In the head of a bag welder the press cylinders pull back on a front plate, while the opposing jaw hangs from two bars above; this part closes that loop of force on one side and is needed 20 times a year. Take the front face of the rear plate as x = 0 and the underside of the upper bar, which is 20 mm wide and 38 mm high, as z = 0: the front plate fills x = 137 to 152 and reaches down to z = -162, as the rear plate does, and its side edge butts against the part's inner face. The jaws load this side with 750 N at z = -109 and the clamp with 150 N at z = -139, a sheet cover lies on the outer face, 20 mm out from the inner one, and the head must stay square.

The forces act well below the bar that takes them up: 750 N x 128 mm + 150 N x 158 mm = 120 N m about the bar's middle. A deep plate carries that easily. With 152 x 20 mm under the bar the stress is 120,000 / (20 x 152² / 6) = 1.6 MPa, so stiffness and room for screws set the sizes.

I saw it from 20 mm 6061-T6 flat bar and mill it to 152 x 162 mm, to fill the corner between both plates and the bar.

- Four counterbored M6 holes along the front edge hold the front plate, spread over 129 mm of height.
- Two M8 threads in the rear edge take the rear plate.
- Two M6 threads in the top, 82 mm apart, tie it to the bar.
- Two M5 threads near the lower edge hold the cover.

The M6 heads lie below the outer face, so the cover sits flat.

The part in OpenSCAD (millimetres):

```openscad
// Head cheek near. x = 0 is the rear plate's front face, but z = 0 lies 62 mm below
// the upper bar's underside; y = 0 is mid-thickness, and the outer face is at y = -10.

$fn = 96;

PITCH = [[6, 1], [8, 1.25]];
CLEARANCE = 6.6;     // M6
COUNTERBORE = 11;    // M6
BEAM_Z = 925;
BEAM_H = 200;
BEAM_TOP = BEAM_Z + BEAM_H / 2;
HEAD_X = 436;
HEAD_FRONT = 603;
HEAD_T = 15;
BAR_W = 20;
ARCH_H = 38;
BAR_X = HEAD_X + HEAD_T;
FRONT_MID = HEAD_FRONT - HEAD_T / 2;
CHEEK_FRONT_Z = [836, 879, 922, 965];
CHEEK_BACK_Z = [840, 955];
CHEEK_TOP_X = [500, 582];
SIDE_COVER_X = [478, 568];
SIDE_COVER_Z = 840;
SHELF_Z = BEAM_TOP - ARCH_H;
eps = 0.01;

face = -BAR_W / 2;
top = SHELF_Z - BEAM_Z;

// A hole up along z from the face at z = 0.
module drill(d, depth) {
    translate([0, 0, -eps])
        cylinder(d = d, h = depth + eps);
}

// A blind thread, with its core hole three pitches deeper.
module tap(m, depth) {
    pitch = lookup(m, PITCH);
    drill(m - pitch, depth + 3 * pitch);
    drill(m, depth);
}

module screw_hole(depth, sunk) {
    drill(CLEARANCE, depth);
    drill(COUNTERBORE, sunk);
}

difference() {
    translate([0, face, -BEAM_H / 2])
        cube([HEAD_FRONT - BAR_X, BAR_W, top + BEAM_H / 2]);

    for (z = CHEEK_FRONT_Z)
        translate([FRONT_MID - BAR_X, face, z - BEAM_Z])
            rotate([-90, 0, 0])
                screw_hole(BAR_W + eps, sunk = 6.5);

    for (x = SIDE_COVER_X)
        translate([x - BAR_X, face, SIDE_COVER_Z - BEAM_Z])
            rotate([-90, 0, 0])
                drill(5, BAR_W + eps);

    for (z = CHEEK_BACK_Z)
        translate([0, 0, z - BEAM_Z])
            rotate([0, 90, 0])
                tap(8, 17);

    for (x = CHEEK_TOP_X)
        translate([x - BAR_X, 0, top])
            rotate([180, 0, 0])
                tap(6, 11);
}
```
